- Ties the nose motor's mounting plate to the thin nose shell of a cargo drone.
- Datum: the motor's axis at the plate's front face. The plate, 78 x 58 mm, lies behind this face.
- Four 2.9 mm tapping screws come forward through the plate at ±32 mm across and ±22 up, and reach 7 mm past the face.
- The motor, 50 mm across, stands forward from the same face and turns.
- The shell is 1.1 mm thick. Outside, at the datum, it is 65 mm to each side, 50 up and 54 down; 8 mm forward it is 58, 46 and 50.
- Cooling air enters by a ring of about 740 mm² round the motor. This part mustn't be the narrower place.
- Thrust about 60 N forward, torque 1.7 N m.
- 50 a year.

Thrust pushes the plate forward, so the frame sits in front of it and takes the load in compression. The screws only hold the plate in place and carry the torque: 1.7 N m at a radius of 39 mm is 11 N each.

The rim has to follow a shell that tapers in both directions. Sintered nylon gives that shape without a tool. The rim stands 0.25 mm inside the shell for glue.

The frame is 8 mm thick, so the screws' 7 mm stay inside it, in 2.3 mm pilot holes. The bond is then 8 mm wide all round, ample for 60 N.

A 54 mm bore leaves 2 mm round the turning motor. Two upright slots of 30 x 14 mm and two level ones of 40 x 11 mm pass the air. Together they open about 1,580 mm², twice the inlet ring.

The model, in build123d:

```python
"""Nose frame. Bonded into the nose; the motor's thrust presses the firewall, its mounting plate, against it.

Drawn in the aircraft's coordinates: the brief's datum lies at (0, -412, 385), forward is -y and up is +z.
"""

import math
from bisect import bisect
from itertools import accumulate
from build123d import *

SIDES = (1, -1)  # port, starboard
BOND = 0.15  # bond line between a skin and what lies against it
DRAFT = 0.035  # lean of the formed sides
AXIS_Z = 385  # thrust line and parting
FUSELAGE = [(-442, 31, 354, 416, 2, 2), (-430, 48, 342, 425, 2.3, 2.1), (-410, 67, 330, 436, 2.7, 2.3), (-380, 88, 322, 449, 3.2, 2.5),
            (-340, 105, 318, 463, 3.7, 2.7), (-290, 114, 316, 476, 4.1, 3), (-200, 117, 316, 490, 4.4, 3.3), (-110, 117, 316, 495, 4.5, 3.4),
            (50, 116, 316, 495, 4.5, 3.4), (130, 113, 316, 488, 4.5, 3.3), (220, 103, 318, 467, 4.2, 3), (320, 80, 334, 436, 3.2, 2.6),
            (390, 46, 358, 412, 2.4, 2.2), (420, 20, 372, 398, 2, 2)]
SHELL = 1.1
FIREWALL_Y = -412
NOSE_FRAME = 8
FIREWALL_SCREWS = (64, 44)
NOSE_MOTOR = (50, 43)
CUT = Mode.SUBTRACT


def eased(rows, count):
    """Rows at even steps on curves that pass through the given ones and never overshoot them."""
    steps = [math.hypot(b[0] - a[0], max(abs(v - u) for u, v in zip(a[1:4], b[1:4]))) for a, b in zip(rows, rows[1:])]
    rates = [[(v - u) / h for u, v in zip(a, b)] for a, b, h in zip(rows, rows[1:], steps)]
    slopes = [rates[0], *([2 * p * q / (p + q) if p * q > 0 else 0 for p, q in zip(a, b)] for a, b in zip(rates, rates[1:])), rates[-1]]
    out = []
    for i in range(count):
        s, k = i * sum(steps) / (count - 1), 0
        while k < len(steps) - 1 and s > steps[k]:
            s, k = s - steps[k], k + 1
        t, h = s / steps[k], steps[k]
        out.append([(1 + 2 * t) * (1 - t) ** 2 * a + t * (1 - t) ** 2 * h * p + t * t * (3 - 2 * t) * b + t * t * (t - 1) * h * q
                    for a, b, p, q in zip(rows[k], rows[k + 1], slopes[k], slopes[k + 1])])
    return out


def with_slopes(rows):
    """Each row with the rate at which its sizes change along the first column."""
    pairs = [(rows[max(k - 1, 0)], rows[min(k + 1, len(rows) - 1)]) for k in range(len(rows))]
    return [(row, [(v - u) / (b[0] - a[0]) for u, v in zip(a, b)]) for row, (a, b) in zip(rows, pairs)]


def row_at(rows, place):
    """The row at a place along the first column, in a straight line between its neighbours."""
    k = min(max(bisect([row[0] for row in rows], place) - 1, 0), len(rows) - 2)
    a, b = rows[k], rows[k + 1]
    return [u + (v - u) * (place - a[0]) / (b[0] - a[0]) for u, v in zip(a, b)]


def arch(centre, half, reach, power, lean=0.0):
    """Half a superellipse from +x to -x that bulges by the vector reach; its sides lean in for draft."""
    centre, reach = Vector(centre), Vector(reach)
    turns = [k * math.pi / 200 for k in range(201)]
    rise = [math.sin(t) ** (2 / power) if 0 < k < 200 else 0 for k, t in enumerate(turns)]
    fine = [((half - lean * r) * math.copysign(abs(math.cos(t)) ** (2 / power), math.cos(t)), r * reach.length) for t, r in zip(turns, rise)]
    run = [0, *accumulate(math.dist(a, b) for a, b in zip(fine, fine[1:]))]
    spots = [row_at([(s, *p) for s, p in zip(run, fine)], run[-1] * k / 16) for k in range(17)]
    points = [centre + Vector(x, 0, 0) + reach.normalized() * r for _, x, r in spots]
    ways = [(Vector(-lean, 0, 0) + reach * way).normalized() * (run[-1] / 16) for way in (1, -1)]
    return Edge.make_spline(points, ways, parameters=list(range(17)), scale=False)


def hull_wire(row, slopes, side, inset):
    """A section of the fuselage: the half above (side 1) or below (-1) the parting, or the whole (0)."""
    y, half, flare = row[0], row[1], math.hypot(1, slopes[1])
    edges = []
    for way in (side,) if side else SIDES:
        i = 2 + (way > 0)
        high = row[i] - way * inset * math.hypot(1, slopes[i]) - AXIS_Z
        edges.append(arch((0, y, AXIS_Z), half - inset * flare, (0, 0, high), row[i + 2], DRAFT * flare * abs(high)))
    return Wire(edges + [Edge.make_line(edges[0] @ 1, edges[0] @ 0)] * abs(side))


HULL_ROWS = with_slopes(eased(FUSELAGE, 40))


def hull_row(y):
    """Sizes and slopes of the fuselage at y."""
    return row_at(eased(FUSELAGE, 400), y), row_at([(row[0], *slopes[1:]) for row, slopes in HULL_ROWS], y)


def grid(pitches, centre=(0, 0)):
    return [(centre[0] + i * pitches[0] / 2, centre[1] + j * pitches[1] / 2) for i in SIDES for j in SIDES]


NOSE_AT = Location((0, FIREWALL_Y, AXIS_Z), (90, 0, 0))  # z points forward from the firewall

with BuildPart() as frame:
    add(Solid.make_loft([hull_wire(*hull_row(y), 0, SHELL + BOND + 0.1) for y in (FIREWALL_Y - NOSE_FRAME, FIREWALL_Y)]))
    with BuildSketch(Plane(NOSE_AT)):
        Circle(NOSE_MOTOR[0] / 2 + 2)
        with Locations(*grid(FIREWALL_SCREWS)):
            Circle(2.3 / 2)
        with Locations((-45, 0), (45, 0)):  # cooling air
            SlotOverall(30, 14, rotation=90)
        with Locations((0, -39), (0, 36)):
            SlotOverall(40, 11)
    extrude(amount=NOSE_FRAME, mode=CUT)

result = frame.part
```
